- Closes the outer end of a pin chamber in a key cylinder and backs up its spring.
- The chamber is a 2 mm radial hole in a brass body 17.15 mm across. That body slides into a 17.25 mm seat, so nothing may stand proud.
- Distances from the cylinder's axis: the spring, 1.45 mm across, needs its outer seat at 8.2 mm. The 1.9 mm driver under it comes out as far as 6.8 mm and mustn't be blocked.
- The spring pushes with less than 0.5 N. The closure must stay in by itself until the cylinder is in its seat.
- Eight in each lock, so 800,000 a year.

The spring needs depth and the closure needs grip, so I make it a cup with its open side inward. The spring sits inside it while the wall holds the chamber.

It is 2.08 mm across, a 0.08 mm press in the 2 mm hole, with a 0.08 mm chamfer on the leading edge. The floor is 0.3 mm thick. With the spring's seat at 8.2 mm, the outer face lies at 8.5 mm, and its rim stays just under the body's round skin.

The cup is 1.2 mm long, so its inner edge lies at 7.3 mm, 0.5 mm clear of the driver. The 1.6 mm bore leaves the spring 0.15 mm before pressing. The body hardly gives, so the press closes the bore by about 0.09 mm, to 1.51 mm. That leaves 0.06 mm, and the spring still goes in freely.

At this number it is headed from C260 brass wire: a slug is squared up, then extruded backward into the cup and tumbled.

The part in CadQuery (millimetres):

```python
"""Chamber cap.

Its outer face lies on z = 0, 8.5 mm from the cylinder's axis; its open side faces -z, toward that axis.
"""

import cadquery as cq

CHAMBER_CAP_D, CHAMBER_CAP_L = 2.08, 1.2
CHAMBER_CAP_BORE, CHAMBER_CAP_FLOOR = 1.6, 0.3

# A cup that seats a spring and closes its chamber
cap = (
    cq.Workplane("XY")
    .circle(CHAMBER_CAP_D / 2)
    .extrude(-CHAMBER_CAP_L)
    .faces("<Z")
    .edges()
    .chamfer(0.08)
    .faces("<Z")
    .workplane()
    .hole(CHAMBER_CAP_BORE, CHAMBER_CAP_L - CHAMBER_CAP_FLOOR)
)

result = cap
```
